Each leg of a 230 g desk figure hangs from the body by one of these, 100 a year. Take the hip's axis as datum, x outward along it and z up the leg. An M4 screw runs along x, and 12 mm washers clamp the piece from both sides at x ±0.6 with 500 N, while the leg turns 15 degrees each way by hand. The body offers a seat with an M3 thread centred at x 7.3, z 15.5; the seat faces down, rises 8 degrees outward, and lies in a pocket 13.1 mm long and 11.6 mm wide. A leaning hand sends 50 N up the leg, and a sideways knock of 10 N can land on the sole, 57 mm below the axis. Dry indoor air.

The knock decides the steel. 10 N at 57 + 14 = 71 mm from the bend is 710 N mm, and across the screw's hole, where 7.6 mm of width is left, that makes 710 / (7.6 x 1.2² / 6) = 390 MPa. Soft sheet could take a set, so the piece is C45, hardened to 44 HRC.

It is an angle, laser-cut from 1.2 mm sheet and bent once, through 82 degrees, which lays the flange flat on the sloping seat. The inside radius is 1.8 mm. Hardening follows the bend; then comes zinc plating, with a bake because hard steel can turn brittle from plating.

The lug ends in a full round of 5.5 mm radius about a 4.3 mm hole, so the washers bear on nearly their whole face. The flange is 12.5 x 11 mm and fills the pocket with 0.3 mm of play, so a single M3 screw holds it without letting it turn.

CAD program (FreeCAD, mm):

```python
"""Hip bracket. Its origin lies on the hip's axis, which is x."""

import math
import FreeCAD as App
import Part
from FreeCAD import Vector

M3_HOLE = 3.4
M4_HOLE = 4.3
BRACKET_T, BRACKET_W, BRACKET_H, BRACKET_BEND = 1.2, 11, 14.4, 1.8
FLANGE_L = 12.5
FLANGE_HOLE_X = 8
FLANGE_CORNER = 1
FLANGE_TILT = 8  # off square, so that a straight driver passes knee and foot on the way to its screw


def tan(degrees):
    return math.tan(math.radians(degrees))


def edges_at(shape, *centres):
    return [e for e in shape.Edges if any(e.CenterOfMass.distanceToPoint(c) < 0.01 for c in centres)]


FLANGE = App.Placement(Vector(-BRACKET_T / 2, 0, BRACKET_H), App.Rotation(Vector(0, 1, 0), -FLANGE_TILT))  # from a hip: the bend's outer corner, x along the flange
FLANGE_SEAT = FLANGE * App.Placement(Vector(FLANGE_HOLE_X, 0, 0), App.Rotation(Vector(1, 0, 0), 180))  # the face that the bracket bears on

face, under = BRACKET_T / 2, BRACKET_H - BRACKET_T * tan((90 - FLANGE_TILT) / 2)
side = -BRACKET_W / 2
end = [FLANGE.multVec(Vector(FLANGE_L, side, z)) for z in (-BRACKET_T, 0)]
profile = Part.makePolygon([
    Vector(-face, side, 0),
    Vector(face, side, 0),
    Vector(face, side, under),
    *end,
    Vector(-face, side, BRACKET_H),
    Vector(-face, side, 0),
])
bracket = Part.Face(profile).extrude(Vector(0, BRACKET_W, 0))
bracket = bracket.makeFillet(BRACKET_BEND, edges_at(bracket, Vector(face, 0, under)))
bracket = bracket.makeFillet(BRACKET_BEND + BRACKET_T, edges_at(bracket, Vector(-face, 0, BRACKET_H)))
corners = [FLANGE.multVec(Vector(FLANGE_L, y, -BRACKET_T / 2)) for y in (-BRACKET_W / 2, BRACKET_W / 2)]
bracket = bracket.makeFillet(FLANGE_CORNER, edges_at(bracket, *corners))

bracket = bracket.fuse(Part.makeCylinder(BRACKET_W / 2, BRACKET_T, Vector(-face, 0, 0), Vector(1, 0, 0))).removeSplitter()
bracket = bracket.cut(Part.makeCylinder(M4_HOLE / 2, BRACKET_T, Vector(-face, 0, 0), Vector(1, 0, 0)))
hole = Part.makeCylinder(M3_HOLE / 2, 2 * BRACKET_T, Vector(0, 0, -BRACKET_T / 2))
bracket = bracket.cut(hole.transformed(FLANGE_SEAT.toMatrix()))

result = bracket.removeSplitter()
Part.show(result)
```
